- Carries an encoder's round circuit board square to a motor shaft and centred on it.
- Datum: the flat rear face of the motor's end shield, with a 20 mm centring hole and two M2.5 threads on a 34.5 mm circle at 0° and 180°.
- Board: 41 mm diameter, 1.6 mm thick, two 2.7 mm holes on the same circle. Its sensor side faces the shield, 19 mm from it.
- On that side a socket 12 mm wide and 4.2 mm high sits 16.3 mm from the axis at 90°. Its plug goes in from outside, along the board.
- A hub 15 mm across turns on the axis, from 3 to 16.5 mm behind the datum, and is in place before this part.
- A cover leaves 52 mm of diameter round it.
- Up to about 100 °C; 20,000 a year.

The board has to stand 19 mm off the shield with its sensor on the axis. A short moulded cup does this in one piece. PBT with 30% glass holds its size when warm and insulates the board.

The foot has a pilot of 19.85 mm, 1.5 mm deep, for the shield's hole, and a 15.85 mm opening that passes over the hub. The wall is 44 mm across and about 2 mm thick. The board rests on its rim and on two posts of 6.6 mm, through which the long screws run, so tightening them does not bend the board. Three lugs round the rim centre it in a 41.3 mm nest.

A window 16 mm wide and 7.2 mm deep opens the wall at the socket, so the plug can be fitted with the board in place. Walls and posts draw away from the foot, where the tool parts, and the screw holes toward it, so no slide is needed.

CAD program (build123d, mm):

```python
"""Encoder carrier."""

from math import cos, radians, sin, tan
from build123d import *

M25_CLEAR = 2.9
LEAD_IN = 0.3
MOULD_DRAFT = 1
REAR_HOLE_D = 20
CARRIER_D, CARRIER_H, CARRIER_WALL, CARRIER_PILOT_H, CARRIER_POST_D = 44, 19, 2, 1.5, 6.6
CARRIER_PLAY, NEST_PLAY = 0.15, 0.3
BOARD_T = 1.6
ENCODER_D = 41
ENCODER_PCD = 34.5
LUG_ANGLES = (45, 135, 270)
SOCKET_W = 12
SOCKET_H = 4.2


def polar(r, angle):
    return r * cos(radians(angle)), r * sin(radians(angle))


def lean(height, angle):
    return height * tan(radians(angle))


def on_circle(d, count, start=0):
    return [polar(d / 2, start + 360 * k / count) for k in range(count)]


def outline(corners, plane=Plane.XY):
    """A face through corners (x, y), or (x, y, radius) where they are rounded."""
    turning = sum(a[0] * b[1] - a[1] * b[0] for a, b in zip(corners, corners[1:] + corners[:1]))
    with BuildSketch(mode=Mode.PRIVATE) as sketch:
        Polygon(*[c[:2] for c in corners[::1 if turning > 0 else -1]], align=None)
        for x, y, radius in (c for c in corners if len(c) > 2):
            fillet(sketch.vertices().sort_by_distance((x, y, 0))[0], radius)
    return plane * sketch.sketch.face()


def half_section(corners):
    """The section (r, z) of a round piece."""
    return outline(corners, Plane.XZ)


ENCODER_HOLES = on_circle(ENCODER_PCD, 2)

r, pilot, top, wall = CARRIER_D / 2, (REAR_HOLE_D - CARRIER_PLAY) / 2, CARRIER_H + BOARD_T, CARRIER_WALL
rim, nest = r - lean(top, MOULD_DRAFT), (ENCODER_D + NEST_PLAY) / 2
with BuildPart() as carrier:
    revolve(half_section([(pilot - wall, -CARRIER_PILOT_H), (pilot - LEAD_IN, -CARRIER_PILOT_H), (pilot, LEAD_IN - CARRIER_PILOT_H), (pilot, 0), (r, 0),
                          (r - lean(CARRIER_H, MOULD_DRAFT), CARRIER_H), (r - wall, CARRIER_H), (r - wall - lean(CARRIER_H, MOULD_DRAFT), wall, 1),
                          (pilot - wall + 0.1, wall)]), Axis.Z)
    # Three lugs centre the board
    for angle in LUG_ANGLES:
        lug = half_section([(nest, CARRIER_H), (rim, CARRIER_H), (rim, top), (nest + 0.1, top)])
        revolve(Rot(0, 0, angle - 15) * lug, Axis.Z, 30)
    with BuildSketch():
        with Locations(*ENCODER_HOLES):
            Circle(CARRIER_POST_D / 2)
    extrude(amount=CARRIER_H, taper=MOULD_DRAFT / 2)
    with BuildSketch():
        with Locations(*ENCODER_HOLES):
            Circle(M25_CLEAR / 2 + lean(CARRIER_H, MOULD_DRAFT / 2))
    extrude(amount=CARRIER_H, taper=MOULD_DRAFT / 2, mode=Mode.SUBTRACT)
    # Window for the plug
    with BuildSketch(Plane((0, r, CARRIER_H), x_dir=(1, 0, 0), z_dir=(0, 0, -1))):
        Rectangle(SOCKET_W + 4, 12)
    extrude(amount=SOCKET_H + 3, taper=3 * MOULD_DRAFT, mode=Mode.SUBTRACT)

result = carrier.part
```
